This cover hides a joint drive on the left thigh, and again on the left shank, of a rehabilitation machine. Lengths run down from the joint axis, heights from the link's inner face. It is bonded to a rim at height 11: a 50 mm radius round the axis, blending into an 82 mm wide body with a round end centred at 238. A lip stands 2.6 mm inside the rim. Inside are a housing of 46 mm radius up to height 34, a neck up to 62, and a warm motor reaching to 242. Cable bushes need 8 mm holes: top end, height 40; rear edge at 98, height 38; lower rear quarter, height 26. A brake button needs one in the front edge at 214, height 38. Patients touch it, it is wiped daily, and cost matters at 160 a year.

A visible, wiped surface at a low price points to moulded ABS: it leaves the tool finished, where a printed cover needs painting. Using one shape on thigh and shank doubles the number per tool. The price is that each cover has cable holes it does not use: one on the thigh, two on the shank. The shank's top hole faces up, and left open it would let a wet cloth drip into the drive. So each unused hole is closed with a snap-in blanking plug for an 8 mm hole, pushed in from outside before the cover is fitted. The plug is soft rubber, so that its rim follows the curved wall.

The cover follows the rim, 329 mm long, and rises from height 11 to 68. Inside it reaches 65.8, which clears the neck by 3.8 mm. The wall is 2 mm at the rim, so it passes outside the lip, and about 2.4 where the bushes snap in.

The sides lean about 2.5° near the rim, then more, and round over towards the top, so the part leaves the tool freely.

Seven slots, about 3 × 22 mm, let the motor's heat out at the rear edge; they need a slide in the tool. The four 8 mm holes point in different directions and are drilled in a jig.

CAD program (build123d, mm):

```python
"""Left leg cover."""

import math
from functools import cache
from build123d import *

HEAD_R, BODY_R, WAIST_R, COVER_FOOT, SHELL_H, COVER_WALL = 50, 41, 45, 238, 11, 2
COVER_ROWS = ((SHELL_H, 0), (22, 0.5), (34, 1.2), (45, 2.3), (53, 4.1), (59, 7), (63.5, 11.3), (66.5, 17.5), (68, 26))  # height, and inset from the rim
ROOM_ROWS = ((SHELL_H - 1, COVER_WALL), (22, 2.7), (34, 3.6), (44.6, 4.7), (52.2, 6.3), (57.7, 8.9), (61.7, 12.6), (64.4, 18.2), (65.8, 26.2))
PORT_D = 8
PORT_X = 98
PORT_Z = 38
PORT_ANGLE = 45
VENT_X, VENT_Z, VENT_L, VENT_W = [146 + 9 * k for k in range(7)], 34, 22, 3.2
AXIS_Z = 38
NECK_X = (20, 76)
GEARHEAD_L = 58
MOTOR_L = 72
RELEASE_Z = GEARHEAD_L + MOTOR_L + 8  # the brake's hand release, pressed through the cover's front edge
HIGH = (Align.CENTER, Align.CENTER, Align.MAX)
CUT = Mode.SUBTRACT


def up(z):
    return Plane.XY.offset(z)


def aside(y):
    """Looks along -Y; its points are (x, z)."""
    return Plane.XZ.offset(-y)


def spots(plane, points, back=False):
    """Places on a face, with Z out of the work; back: the work lies in front of the plane."""
    return [plane.location * Pos(*p) * Rot(180 * back, 0, 0) for p in points]


def holes(plane, points, d, depth, back=False):
    with Locations(*spots(plane, points, back)):
        Cylinder(d / 2, depth, align=HIGH, mode=CUT)


def cover_outline(inset=0.0):
    """Plan of a leg cover: round head, blended waist, straight flanks and a round foot."""
    head, half, blend = HEAD_R - inset, BODY_R - inset, WAIST_R + inset
    waist = math.sqrt((HEAD_R + WAIST_R) ** 2 - (BODY_R + WAIST_R) ** 2)
    touch = Vector(waist, BODY_R + WAIST_R).normalized() * head
    with BuildSketch() as plan:
        with BuildLine():
            ThreePointArc((touch.X, touch.Y), (-head, 0), (touch.X, -touch.Y))
            RadiusArc((touch.X, -touch.Y), (waist, -half), blend)
            Line((waist, -half), (COVER_FOOT, -half))
            ThreePointArc((COVER_FOOT, -half), (COVER_FOOT + half, 0), (COVER_FOOT, half))
            Line((COVER_FOOT, half), (waist, half))
            RadiusArc((waist, half), (touch.X, touch.Y), blend)
        make_face()
    return plan.face()


def cover_ports(rear):
    """The three cable holes and the brake release of a cover whose rear edge lies at Y = rear x BODY_R, with Z outward."""
    slant = Vector(1, 0, 0).rotate(Axis.Z, rear * PORT_ANGLE)
    return {"top": Plane((-HEAD_R, 0, PORT_Z + 2), z_dir=(-1, 0, 0)).offset(-1.65), "rear": Plane((PORT_X, rear * BODY_R, PORT_Z), z_dir=(0, rear, 0)).offset(-1.45),
            "foot": Plane(Vector(COVER_FOOT, 0, PORT_Z - 12) + slant * BODY_R, z_dir=slant).offset(-0.6),
            "release": Plane((NECK_X[1] + RELEASE_Z, -rear * BODY_R, AXIS_Z), z_dir=(0, -rear, 0)).offset(-1.45)}


def cover_body(rows):
    with BuildPart() as body:
        loft([up(z) * cover_outline(inset) for z, inset in rows])
    return body.part


def vent_blades():
    with BuildPart() as blades:
        with BuildSketch(aside(-BODY_R - 4)):
            with Locations(*[(x, VENT_Z) for x in VENT_X]):
                RectangleRounded(VENT_W, VENT_L, 1.2)
        extrude(amount=-10, taper=1)
    return blades.part


@cache
def make_right_leg_cover():
    with BuildPart() as cover:
        add(cover_body(COVER_ROWS))
        add(cover_body(ROOM_ROWS), mode=CUT)
        add(vent_blades(), mode=CUT)
        for port in cover_ports(-1).values():  # a cable hole that is not used takes a blanking plug
            holes(port.offset(1), [(0, 0)], PORT_D, 6)
    return cover.part


piece = make_right_leg_cover()
plane = Plane.XZ

with BuildPart() as part:
    add(piece)
    mirror(about=plane, mode=Mode.REPLACE)

result = part.part
```
